In each fork of a pallet truck a sensor lead, 4 mm thick, runs from the tip back to the heel. In the fork's middle a push rod slides 30 mm at every lift and would chew through a loose lead. Give the lead a protected way along the fork's underside.

Lengths count from the pallet stop. The fork is steel and reaches 150 mm behind the stop, where the lead turns up. Toward the tip, the lead comes out beside a welded joint that ends 890 mm ahead of the stop, and there it still has to shift 12 mm sideways.

The way lies 70 mm from the fork's middle. For about 180 mm behind that joint a steel cheek runs under it and leaves 12 mm below the fork's top plate. The fork is open to the floor, with dust and splashes. 400 a year.

A closed tube keeps the lead up over the whole length and needs no clips that could let go. Its outside is set by the 12 mm gap over the cheek: 10 mm passes with 2 to spare. A 1 mm wall leaves a bore of 8 mm, twice the lead's thickness, so a new lead can be pulled through, and there is room for a plastic bush in each end against chafing.

The tube is 985 mm long. It starts 850 mm ahead of the stop, which leaves the lead 40 mm to shift sideways after the joint. It ends 135 mm behind the stop, 15 short of the fork's end, where the lead turns up.

S235 tube can be tacked straight to the fork and is painted with it. Sawing to length and deburring both ends, inside too, are the only work; a burr would cut the lead as it is pulled through.

The model, in CadQuery:

```python
"""Fork conduit, about its own axis; x = 0 is the pallet stop, and the fork's tip lies toward -x."""

import cadquery as cq

CONDUIT_D, CONDUIT_WALL, CONDUIT_X = 10, 1, (-850, 135)

result = (
    cq.Workplane("YZ", origin=(CONDUIT_X[0], 0, 0))
    .circle(CONDUIT_D / 2)
    .circle(CONDUIT_D / 2 - CONDUIT_WALL)
    .extrude(CONDUIT_X[1] - CONDUIT_X[0])
)
```
